Between a planetary gearbox's ring gear and its motor adapter sits a housing for the input shaft's bearing and seal. Measure from the ring gear's rear seam, positive toward the motor.

- Ring gear: 85.5 mm outside; socket 82 mm wide. The housing's end must clamp a plate whose rear face is at −2 mm.
- Four M5 screws on a 75 mm circle from 22.5° go forward into threads that start at −25 mm. A 4 mm dowel on the same circle, at 0°, stands out to +2 mm.
- Ball bearing 30 x 55 x 13, front face at 3.5 mm, fitted from the front with its shaft and held both ways.
- Lip seal 35 x 47 x 7, from 18 to 25 mm.
- Adapter: face at 18 mm, 90 mm outside, register bore 58 mm; four 5.5 mm holes on a 68 mm circle at 45°; dowel hole 4.2 mm on the 75 mm circle at 67.5°.
- Carries a motor of about 3 kg and 6.6 Nm of peak torque.
- Splashes outside. 2,000 a year.

Loads are light, so alignment governs. The shaft must run true to the ring gear, so the front spigot and the 55 mm bearing seat are turned in one holding. The stock is 6061-T6 bar; holes are drilled and tapped afterwards, and the part is anodised.

The bearing goes in from the front against a wall at 16.5 mm, and a circlip in a 58 mm groove holds it. That wall also stops the seal, which sits in a rear spigot 7 mm long. The same spigot centres the adapter, so one feature does two jobs.

The four long screws have their heads sunk 5.5 mm into the rear face, where the adapter covers them. The adapter's own M5 threads are 10.5 mm deep, about twice the screw's diameter, as aluminium needs. Outside, the body flares from 85.5 to 90 mm to meet both neighbours flush.

CAD program (FreeCAD, mm):

```python
"""Input housing."""

import math
import FreeCAD as App
import Part
from FreeCAD import Vector

SLIP = 0.03  # spigots, off the shaft
LEAD = 0.5  # lead-in chamfer
MOUTH = 0.3
REAM_STOCK, REAM_ROOM = 0.2, 0.6
EDGE = 0.2  # broken edge
M5_CLEAR = 5.5
M5_SEAT = 9
PITCH = {2.5: 0.45, 3: 0.5, 5: 0.8, 6: 1, 10: 1}  # the M10 is a fine thread
BODY_D = 85.5
IN_HOUSING_L = 18
COLLAR_D, FLARE_L, FLARE_R = 90, 11, 30
SPIGOT_D, SPIGOT_L, SEAM = 82, 2, 0.15  # the front spigot: its end bears, and sealant fills the seam outside it
RING_PCD = 75
RING_START = 22.5
REAR_SCREWS, REAR_SEAT_DEPTH = 4, 5.5
DOWEL_D = 4
DOWEL_DEPTH = 5
DOWEL_CLEAR = 4.2
DOWEL_ANGLE = 0
IN_BEARING = (30, 55, 13)
IN_SEAL = (35, 47, 7)
IN_BORE_CLIP = (55, 58, 2, 2.15, 5)
IN_BEARING_Z, SEAL_SPIGOT_D, SEAL_STOP_D, BEARING_RELIEF_D = 3.5, 58, 43, 49
ADAPTER_PCD = 68
ADAPTER_TAP_DEPTH = 10.5


def polar(radius, degrees):
    return radius * math.cos(math.radians(degrees)), radius * math.sin(math.radians(degrees))


def circle_of(pcd, count, start=0):
    return [polar(pcd / 2, start + 360 * k / count) for k in range(count)]


DOWEL_HOLES = circle_of(RING_PCD, 1, DOWEL_ANGLE)
REAR_HOLES = circle_of(RING_PCD, REAR_SCREWS, RING_START)
ADAPTER_DOWEL = circle_of(RING_PCD, 1, 3 * RING_START)
ADAPTER_HOLES = circle_of(ADAPTER_PCD, 4, 45)


def half_section(points):
    """A face from (diameter, z) points; a third number chamfers the corner, or rounds it if negative."""
    corners = [Vector(p[0] / 2, 0, p[1]) for p in points]
    count = len(corners)
    starts, ends, cuts = [], [], []
    for k, corner in enumerate(corners):
        size = points[k][2] if len(points[k]) == 3 else 0
        back = (corners[k - 1] - corner).normalize()
        ahead = (corners[(k + 1) % count] - corner).normalize()
        half_angle = back.getAngle(ahead) / 2
        reach = size if size >= 0 else -size / math.tan(half_angle)
        start, end = corner + back * reach, corner + ahead * reach
        if size > 0:
            cuts.append(Part.LineSegment(start, end).toShape())
        elif size < 0:
            middle = corner + (back + ahead).normalize() * (-size / math.sin(half_angle) + size)
            cuts.append(Part.Arc(start, middle, end).toShape())
        else:
            cuts.append(None)
        starts.append(start)
        ends.append(end)
    edges = []
    for k in range(count):
        if cuts[k]:
            edges.append(cuts[k])
        edges.append(Part.LineSegment(ends[k], starts[(k + 1) % count]).toShape())
    return Part.Face(Part.Wire(edges))


def turn(points):
    return half_section(points).revolve(Vector(0, 0, 0), Vector(0, 0, 1), 360)


def band(inner, outer, z0, z1):
    """The half section of a plain ring."""
    return [(inner, z0), (outer, z0), (outer, z1), (inner, z1)]


def clip_groove(clip, z):
    """A circlip's groove in a bore."""
    return band(clip[0] - 1, clip[1], z, z + clip[3])


def face_at(z, looks=1):
    """The face at z that looks along +z or -z, with x and y as the piece's."""
    return lambda x, y: App.Placement(Vector(x, y, z), App.Rotation(Vector(1, 0, 0), 0 if looks > 0 else 180))


def drill_point(d):
    """The height of a 140 degree point."""
    return d / 2 * math.tan(math.radians(20))


def drill(body, face, places, d, depth, point=False, lead=0):
    """Holes into a face, with a lead-in chamfer if one is given; a blind one ends in its drill's point."""
    mouth = [(d, -lead), (d + 2 * lead, 0)] if lead else [(d, 0)]
    tool = turn([(0, -depth - point * drill_point(d)), (d, -depth), *mouth, (0, 0)])
    return body.cut([tool.transformed(face(*p).toMatrix()) for p in places])


def tap_blind(body, face, places, d, depth):
    """A thread of that depth in a core hole that goes three pitches deeper."""
    body = drill(body, face, places, d, depth)
    return drill(body, face, places, d - PITCH[d], depth + 3 * PITCH[d], point=True)


def ream_blind(body, face, places, d, depth):
    """Reamed to that depth, in a hole that is drilled a little smaller and deeper."""
    body = drill(body, face, places, d, depth, lead=MOUTH)
    return drill(body, face, places, d - REAM_STOCK, depth + REAM_ROOM, point=True)


IN_BEARING_END = IN_BEARING_Z + IN_BEARING[2]
IN_HOUSING_END = IN_HOUSING_L + IN_SEAL[2]
IN_HOUSING = [
    (IN_BEARING[1], -SPIGOT_L, LEAD), (SPIGOT_D - SLIP, -SPIGOT_L, LEAD), (SPIGOT_D - SLIP, SEAM), (BODY_D, SEAM, EDGE), (COLLAR_D, FLARE_L, -FLARE_R),
    (COLLAR_D, IN_HOUSING_L, EDGE), (SEAL_SPIGOT_D - SLIP, IN_HOUSING_L), (SEAL_SPIGOT_D - SLIP, IN_HOUSING_END, LEAD),
    (IN_SEAL[1], IN_HOUSING_END, LEAD), (IN_SEAL[1], IN_HOUSING_L), (SEAL_STOP_D, IN_HOUSING_L), (SEAL_STOP_D, IN_BEARING_END + 0.5),
    (BEARING_RELIEF_D, IN_BEARING_END + 0.5), (BEARING_RELIEF_D, IN_BEARING_END), (IN_BEARING[1], IN_BEARING_END)]
IN_BORE_GROOVE_Z = IN_BEARING_Z - IN_BORE_CLIP[3]

housing = turn(IN_HOUSING)
housing = housing.cut(turn(clip_groove(IN_BORE_CLIP, IN_BORE_GROOVE_Z)))
rear = face_at(IN_HOUSING_L)
housing = drill(housing, rear, REAR_HOLES, M5_CLEAR, IN_HOUSING_L + SPIGOT_L)
housing = drill(housing, rear, REAR_HOLES, M5_SEAT, REAR_SEAT_DEPTH)
housing = ream_blind(housing, rear, ADAPTER_DOWEL, DOWEL_D, DOWEL_DEPTH)
housing = drill(housing, face_at(-SPIGOT_L, -1), DOWEL_HOLES, DOWEL_CLEAR, DOWEL_DEPTH, point=True, lead=MOUTH)
housing = tap_blind(housing, rear, ADAPTER_HOLES, 5, ADAPTER_TAP_DEPTH)

result = housing
Part.show(result)
```
